This is the moving iron of a two-pole relay: the coil pulls it in by 3 degrees, and it carries both moving contacts.

The datum is the hinge line, the upper front edge of the frame's leg. The leg is 18 mm wide and 1.5 mm thick, with a prong at each side, 2.4 mm wide and 2.3 mm proud. The part rocks on the edge between them. The core's 9.5 mm pole is centred 13.8 mm below the hinge. At 20 V it gives 0.33 T and pulls with 3.1 N.

A return spring pulls back with 3 N, 4.2 mm above the hinge. Its end loop is of 0.5 mm wire, 3.5 mm inside, and must go on by hand and stay on.

A moulded contact carrier lies on the front, held by two 2 mm rivets 4.4 mm either side of centre and 5.4 mm below the hinge. Its shield is 23.6 mm wide inside and reaches 21 mm down; stay within it. Yearly need: 100,000.

The part has to carry flux, rock freely and hold a spring, and one flat blank does all three. I stamp it from 1.5 mm soft steel and zinc it. It gets a magnetic anneal before the zinc.

The plate is 18 mm wide, like the frame, and reaches 19.5 mm below the hinge, so it covers the whole pole with 0.95 mm to spare. The lower corners are cut off outside the pole's area.

Two side notches take the prongs and leave a neck of 12.9 mm, with 0.15 mm of play on each side. The neck is the tightest place for the flux: 0.33 T × 70.9 mm² / (12.9 × 1.5 mm²) = 1.2 T, which soft steel carries without saturating. The notches are 1.85 mm high for the 1.5 mm leg, so the plate can tilt.

The tail's head is 3 × 1.5 mm, 3.35 mm across its corners, and passes through the spring's loop. The loop then lies round a 2.2 mm neck and cannot slide off. The rivet holes are 2.1 mm.

The part in CadQuery (millimetres):

```python
"""Armature."""

import cadquery as cq

SIDES = (-1, 1)
IRON_T = 1.5
FRAME_W = 18
PRONG_W = 2.4
TAB_W = 3
ARMATURE_L = 19.5
CLAMP_DOWN = 5.4
ARMATURE_CORNER, ARMATURE_EAR = 4.5, 1.9
RIVET_X = 4.4
RIVET_HOLE = 2.1
SPRING_UP = 4.2
POST_NECK = 2.2
POST_HEAD = 2.2


def symmetric(half):
    """An outline from its right half; a corner is x, y and perhaps a radius."""
    return half + [(-x, *rest) for x, *rest in reversed(half)]


def spring_post(root, loop):
    """Right edge of a post whose notches take a loop of the return spring."""
    edge, neck = TAB_W / 2, POST_NECK / 2
    return [(edge, root), (edge, loop - 1.1), (neck, loop - 0.5, 0.6), (neck, loop + 0.5, 0.6), (edge, loop + 1.1),
            (edge, loop + POST_HEAD, 0.8)]


NECK, NOTCH_BOTTOM, NOTCH_TOP = FRAME_W / 2 - PRONG_W - 0.15, -IRON_T - 0.3, 0.05  # rocks between the prongs
ARMATURE = symmetric([(FRAME_W / 2 - ARMATURE_CORNER, -ARMATURE_L, 1), (FRAME_W / 2, ARMATURE_CORNER - ARMATURE_L, 1),
                      (FRAME_W / 2, NOTCH_BOTTOM, 0.5), (NECK, NOTCH_BOTTOM), (NECK, NOTCH_TOP), (FRAME_W / 2, NOTCH_TOP, 0.5),
                      (FRAME_W / 2, ARMATURE_EAR, 0.8), *spring_post(ARMATURE_EAR, SPRING_UP)])

armature = (
    cq.Workplane("XY")
    .polyline([corner[:2] for corner in ARMATURE])
    .close()
    .pushPoints([(s * RIVET_X, -CLAMP_DOWN) for s in SIDES])
    .circle(RIVET_HOLE / 2)
    .extrude(IRON_T)
)
for x, y, *radius in ARMATURE:
    if radius:
        corner_edge = cq.selectors.NearestToPointSelector((x, y, IRON_T / 2))
        armature = armature.edges(corner_edge).fillet(*radius)

result = armature
```
